The first gear after the motor in a toy's drive turns the motion from an upright shaft to a level one. Sizes run along the gear's own pin, from the gearbox's middle plane.

- Motor pinion: 8 teeth, module 0.5, 5.25 mm over its tips. Its axis lies in the middle plane and crosses the pin's. Its teeth span 4 to 11 mm from the pin's axis.
- Reduction at this mesh: 3.5:1.
- Next wheel: 32 teeth, module 0.5, profile shift -0.3, on a parallel pin 10.5 mm away. Its face runs from -0.6 to 1.2 mm.
- Pin: 2 mm steel, fixed, between walls at ±10.2 mm.
- Speed 2,570 rpm, torque up to about 4 mN m, greased once for life.
- 200,000 a year.

A reduction of 3.5 from 8 teeth asks for 28. They stand on the face of a 16 mm disc, between radii of 6.6 and 7.8 mm, well inside the pinion's length. Their tips are at 1.75 mm and their roots at 2.9 mm, so the pinion's 2.6 mm tip radius clears the roots by almost 0.3 mm.

The next mesh is fixed by its centre distance: 10.5 mm with 32 teeth leaves 10. That pinion is moulded in one with the disc, with a shift of +0.3 to match the wheel. The wheel passes under the crown's teeth with 0.55 mm to spare.

Acetal runs on steel with little grease and moulds small teeth well, and the torque is tiny. The 4 mm hubs reach out to ±10.1 mm, so the walls place the gear without washers. The bore is 2.16 mm under the teeth and widens toward both ends, which frees the core pins and keeps the rubbing length short.

CAD program (build123d, mm):

```python
"""Crown gear."""

import math
from itertools import accumulate
from build123d import *

def sin(angle):
    return math.sin(math.radians(angle))


def cos(angle):
    return math.cos(math.radians(angle))


def tan(angle):
    return math.tan(math.radians(angle))


MODULE, BACKLASH, SHIFT = 0.5, 0.08, 0.3
CROWN_TEETH = 28
PINION_TEETH = 10
WHEEL_X = [(-0.6, 1.2), (-3.5, -1.1), (-9.6, -4.8)]
CROWN_X = (1.75, 2.9, 4.1)  # tooth tips, tooth roots, back
PIN_D = 2
HUB_D = 4
CHAMBER = 10.2


def outline(runs, z=0.0, grow=0.0):
    """A closed outline: a point is a corner, a list of points a smooth curve."""
    runs = [run if isinstance(run, list) else [run] for run in runs]
    points = [Vector(*p) for run in runs for p in run]
    way = math.copysign(1, sum(a.cross(b).Z for a, b in zip(points, points[1:] + points[:1])))
    moved = []
    for before, p, after in zip(points[-1:] + points[:-1], points, points[1:] + points[:1]):
        a, b = ((q - r).normalized().cross(Vector(0, 0, way)) for q, r in ((p, before), (after, p)))
        moved.append(p + (a + b) * (grow / (1 + a.dot(b))) + Vector(0, 0, z))
    edges, k = [], 0
    for run in runs:
        if len(run) > 1:
            edges.append(Edge.make_spline(moved[k:k + len(run)], parameters=list(accumulate([0, *((b - a).length for a, b in zip(points[k:], points[k + 1:k + len(run)]))]))))
        k += len(run)
        edges.append(Edge.make_line(moved[k - 1], moved[k % len(moved)]))
    return Wire(edges)


def peg(d, z0, z1, draft=0.5):
    """A round peg, or the pin that cores a hole: d across at z0, narrowing toward z1 by the draft."""
    at, long = Plane((0, 0, z0), x_dir=(1, 0, 0), z_dir=(0, 0, z1 - z0)), abs(z1 - z0)
    return Solid.make_cone(d / 2, d / 2 - long * tan(draft), long, at) if draft else Solid.make_cylinder(d / 2, long, at)


def teeth(count, shift, first):
    """Involute teeth of 20 degrees; one stands at the angle first."""
    pitch = MODULE * count / 2
    base, root, tip = pitch * cos(20), pitch + MODULE * (shift - 1.25), pitch + MODULE * (shift + 1 - math.copysign(0.05, shift))
    involute = lambda r: math.degrees(math.tan(a := math.acos(min(base / r, 1))) - a)
    wide = lambda r: math.degrees((MODULE * (math.pi / 2 + 2 * shift * tan(20)) - BACKLASH) / 2 / pitch) + involute(pitch) - involute(r)
    at = lambda r, a: (r * cos(a), r * sin(a))
    with BuildSketch() as sketch:
        with BuildLine():
            for k in range(count):
                mid, radii = first + 360 * k / count, (root, (max(root, base) + tip) / 2, tip)
                for way in (-1, 1):
                    ThreePointArc(*(at(r, mid + way * wide(r)) for r in radii))
                Line(at(tip, mid - wide(tip)), at(tip, mid + wide(tip)))
                Line(at(root, mid + wide(root)), at(root, mid + 360 / count - wide(root)))
        make_face()
    return sketch.sketch


def gear(count, shift, first, z0, z1):
    with BuildPart() as part:
        with BuildSketch(Plane.XY.offset(z0)):
            add(teeth(count, shift, first))
        extrude(amount=z1 - z0)
    return part.part


def hub(d, z0, z1):
    """From both faces of a gear out to the gearbox's walls."""
    return [peg(d, z0, 0.1 - CHAMBER, 1.2), peg(d, z1, CHAMBER - 0.1, 0.7)]


def running_bore(z0, z1):
    """Runs on its pin from z0 to z1, under the teeth, and widens from there to both ends."""
    d = PIN_D + 0.16
    return [peg(d, z0, z1, 0), peg(d, z0, -CHAMBER, -0.6), peg(d, z1, CHAMBER, -0.6)]


def crown_tooth():
    tips, roots, _ = CROWN_X
    sections = [Plane.YZ.offset(r) * outline([(-top, tips), (top, tips), (foot, roots), (-foot, roots)]) for r, top, foot in ((6.6, 0.13, 0.42), (7.8, 0.1, 0.62))]
    return Solid.make_loft(sections, ruled=True)


tips, roots, back = CROWN_X
with BuildPart() as part:
    add([peg(MODULE * CROWN_TEETH + 2, roots, back, 0), *hub(HUB_D, WHEEL_X[0][0] - 0.3, back)])
    with PolarLocations(0, CROWN_TEETH, 90 + 180 / CROWN_TEETH):
        add(crown_tooth())
    add([gear(PINION_TEETH, SHIFT, 0, WHEEL_X[0][0] - 0.3, tips - 0.1), peg(6.8, roots, tips - 0.1, 5)])
    add(running_bore(-2, back + 2), mode=Mode.SUBTRACT)

result = part.part
```
